A target on a loader's moving ram tells two fixed inductive sensors where the ram is: one for the bottom limit, one for home.
- The sensors face the ram 25 from its surface, on one vertical line, the home sensor 80 above the limit sensor. They read steel at 3, with a range of 5, and are 18 wide.
- The limit sensor must switch 70 before the ram meets its buffers, and stay switched until at least 15 beyond first contact.
- Home must switch 150 before the buffers.
- Guide blocks pass 12 to one side of the sensors' line, and 10 from the target's own middle line.
- The ram's wall is 10 thick steel.
- Oil mist, up to 1 m/s; 120 a year.

The switching distances set the length. The lower edge trips the limit sensor 70 mm before the buffers, and the target must still cover it while the buffers are squeezed. At 90 mm it does so until 20 mm past first contact. Because the home sensor sits 80 mm higher, the same lower edge switches it at 150 mm, so one target does both jobs.

It stands 22 mm off the ram, which leaves the 3 mm sensing gap. It is 16 mm wide, almost the sensor's width, and clears the guide blocks by 2 mm.

That makes it a plain block of bright S235 flat bar, sawn, drilled and zinc plated. Two M4 screws, 60 mm apart, hold it to the ram's wall. Their heads are sunk in counterbores, because anything proud of the face would use up the sensing gap.

CAD program (CadQuery, mm):

```python
"""Z long flag, drawn lying down: x runs up the ram, and z = 0 lies on the ram's surface."""

import cadquery as cq

CLEAR = {3: 3.4, 4: 4.5, 5: 5.5, 6: 6.6, 8: 9, 10: 11}  # ISO 273
COUNTERBORE = {4: (8, 4.5), 5: (9.5, 5.5), 6: (11, 6.5), 8: (15, 9), 10: (18, 11)}  # for ISO 4762: across, deep
Z_FLAG_W = 16
Z_FLAG_H = 22
LONG_FLAG_L, LONG_FLAG_HOLES = 90, [(-30, 0), (30, 0)]  # for the bottom limit and home


def make_z_long_flag():
    return (
        cq.Workplane("XY")
        .box(LONG_FLAG_L, Z_FLAG_W, Z_FLAG_H, centered=(True, True, False))
        .faces(">Z")
        .workplane(origin=(0, 0, Z_FLAG_H))
        .pushPoints(LONG_FLAG_HOLES)
        .cboreHole(CLEAR[4], *COUNTERBORE[4])
    )


result = make_z_long_flag()
```
